Design the cover for a splash-proof wiring box behind an exhaust fan's motor. Service people open it with a screwdriver.

Datum: the centre of the box, at the level of its rim.

- The box is 84 × 112 mm outside, with 16 mm corner radii. Its 2 mm wall rises 3 mm above the rim as a tongue.
- Four posts, 7 mm across, stand at (±42, ±56), their tops level with the rim. Each has a 2.5 mm pilot hole, 9 mm deep.
- A foam gasket, 3 mm thick and 5 mm wide, goes between tongue and cover. It should end up about 2 mm thick every time.
- Inside, a capacitor stands 1 mm above the rim, and the terminal strip 2.45 mm.
- A drain notch in the lower wall reaches 5 mm below the rim and must stay open there.

Behind the rim there are 9.5 mm of room. The box holds mains terminals and runs warm, and rain can blow at it.

Rain from behind should have to turn back through a narrow gap before it reaches the gasket, so the lid is a shallow tray whose skirt laps over the tongue with 0.4 mm of play. The skirt stops at rim level, which leaves the drain notch open below it.

It is moulded in PA6-GF30 V0, which is flame retardant near mains terminals and holds its shape when warm. Walls are 2 mm with 1° draft, and the mould needs no slide.

Inside, the ceiling is 5 mm above the rim, 2 mm above the tongue. The 3 mm gasket is therefore squeezed by a third. Four ears, 2 mm thick, seat on the posts and stop the lid there, however hard the screws are driven. Their 3.4 mm holes pass 2.9 mm tapping screws, outside the seal. The total height is 7 mm, within the 9.5 available.

The part in OpenSCAD (millimetres):

```openscad
// Box lid. Its skirt laps over the box's tongue; its ears seat on the posts, which sets the gasket's squeeze.

$fn = 96;

DRAFT = 1;
BOX_L = 84;
BOX_W = 112;
BOX_R = 16;
BOX_WALL = 2;
TONGUE = 3;
LID_SCREWS = [for (x = [-1, 1], y = [-1, 1]) [x * BOX_L / 2, y * BOX_W / 2]];  // outside the seal
LID_PLAY = 0.4;
LID_HOLE = 3.4;
LID_EAR = 8;
GASKET_T = 3;
SQUEEZE = 1;
LID_H = TONGUE + GASKET_T - SQUEEZE + BOX_WALL;
eps = 0.01;

// A round end at one of the lid's screws, and a web from it to the box's corner.
module corner_ear(x, y) {
    angle = sign(-y) * (x > 0 ? 135 : 45);
    translate([x, y, 0])
        rotate(angle)
            hull()
                for (along = [0, BOX_R])
                    translate([along, 0, 0])
                        cylinder(h = BOX_WALL, r1 = LID_EAR / 2,
                                 r2 = LID_EAR / 2 - BOX_WALL * tan(DRAFT));
}

// Half section of a drafted round corner, its top edge filleted.
module corner_profile(r, h, fillet, below) {
    steps = $fn / 4;
    fillet_z = h - fillet;
    fillet_x = r - fillet_z * tan(DRAFT) - fillet / cos(DRAFT);
    polygon(concat(
        [[0, -below], [r + below * tan(DRAFT), -below]],
        [for (i = [0 : steps])
            let (a = DRAFT + (90 - DRAFT) * i / steps)
            [fillet_x + fillet * cos(a), fillet_z + fillet * sin(a)]],
        [[0, h]]
    ));
}

// The lid's outside, or with an inset of one wall the room in it.
// "below" carries the drafted walls on under z = 0.
module lid_body(inset, below = 0) {
    hull()
        for (x = [-1, 1], y = [-1, 1])
            translate([x * (BOX_L / 2 - BOX_R), y * (BOX_W / 2 - BOX_R), 0])
                rotate_extrude()
                    corner_profile(
                        r = BOX_R + BOX_WALL + LID_PLAY - inset,
                        h = LID_H - inset,
                        fillet = 1.25 * BOX_WALL - inset,
                        below = below
                    );
}

difference() {
    union() {
        lid_body(0);
        for (p = LID_SCREWS)
            corner_ear(p[0], p[1]);
    }
    lid_body(BOX_WALL, below = eps);
    for (p = LID_SCREWS)
        translate([p[0], p[1], -eps])
            cylinder(h = LID_H + 2 * eps, d = LID_HOLE);
}
```
